This part is the bottom of a chip conveyor's trough. Coolant runs along it into a machine tool's tank. Distances are in mm from the discharge edge, heights from the trough's underside.

- Side walls: inner faces 587 apart. At the discharge they reach 20 below the underside.
- A half-round tail shell joins on at 2,385.
- The trough falls 1 in 100 from the discharge to the tail.
- The returning belt passes 5.5 above the underside. Its cleats sweep a width of 475.
- If the tail drain blocks, 50 l/min must leave before it reaches the discharge. The tank is open below from 700 to 900.
- A rubber skirt 2 thick hangs at the discharge edge. It is held by six M6 screws, 12 below the underside, at 55, 165 and 275 each side of the middle.
- 200 a year.

The belt leaves 5.5 above the underside, so a dam at the discharge is out. The floor needs a drain of its own instead.

I use 3 mm S235, laser-cut with all its openings and folded once. Its top then lies 2.5 below the belt. The drain has 59 slots, 80 x 3, at a pitch of 8. They span 467, inside the width that the cleats sweep, and run along the travel.

The slots start 735 from the discharge edge, which puts them 7 lower than it. That head gives 0.37 m/s. Through 59 x 80 x 3 = 14,160 mm², with a flow factor of 0.6, about 190 l/min can leave. The need is 50.

At the discharge the sheet turns down 20, level with the side walls' lower edges. This lip carries the skirt, with six 6.6 holes for its M6 screws.

The part in build123d (millimetres):

```python
"""Floor. The return run leaves no room for a dam at the outlet. Coolant that backs up from the tail falls through the overflow, 7 lower than that edge."""

from build123d import *

PLATE = 3
SHEET = 2
WIDTH = 597
SIDE_Y = WIDTH / 2 - SHEET  # outer face of a side plate
INSIDE_Y = SIDE_Y - PLATE
OUTLET_L, OUTLET_DROP = 305, 20  # the open underside of the head
COLLAR_X = 990
DRAINS, DRAIN_W, DRAIN_PITCH = 59, 3, 8  # the slots of a coolant screen lie along the travel, within the width that the cleats sweep
OVERFLOW_X, OVERFLOW_L = COLLAR_X + 90, 80  # the screen in the floor, just inside the host
PITCH, HEAD_TEETH = 31.75, 9
SLATS = 160
TAIL_PITCHES = 8
RUN = (SLATS - (HEAD_TEETH + TAIL_PITCHES) / 2) / 2  # pitches in each straight run
HEAD_X = 285
TAIL_X = HEAD_X + RUN * PITCH
CROSS_SCREWS = [110 * (k - 2.5) for k in range(6)]
CROSS_STRIP_Z = -12
M6_CLEAR = 6.6


def folded(corners, t, r=None):
    """Section of a sheet that lies to the left of a line of corners; r is the inside radius of its bends."""
    line = [Vector(c) for c in corners]
    ways = [(b - a).normalized() for a, b in zip(line, line[1:])]
    lefts = [Vector(-w.Y, w.X) for w in ways]
    other = [p + (m + n) * (t / (1 + m.dot(n))) for p, m, n in zip(line, lefts[:1] + lefts, lefts + lefts[-1:])]
    with BuildSketch() as section:
        Polygon(*line, *other[::-1], align=None)
        for k in range(1, len(line) - 1):
            inner, outer = (other[k], line[k]) if ways[k - 1].cross(ways[k]).Z > 0 else (line[k], other[k])
            fillet(section.vertices().sort_by_distance(inner)[0], r or t)
            fillet(section.vertices().sort_by_distance(outer)[0], (r or t) + t)
    return section.sketch


with BuildPart() as floor:
    extrude(Plane.XZ * folded([(0, -OUTLET_DROP), (0, 0), (TAIL_X - OUTLET_L, 0)], PLATE), INSIDE_Y, both=True)
    with BuildSketch(Plane.YZ):
        with Locations(*[(y, CROSS_STRIP_Z) for y in CROSS_SCREWS]):
            Circle(M6_CLEAR / 2)
    extrude(amount=-PLATE, mode=Mode.SUBTRACT)
    with BuildSketch(), Locations((OVERFLOW_X - OUTLET_L, 0)), GridLocations(0, DRAIN_PITCH, 1, DRAINS):  # overflow
        Rectangle(OVERFLOW_L, DRAIN_W)
    extrude(amount=PLATE, mode=Mode.SUBTRACT)

result = floor.part
```
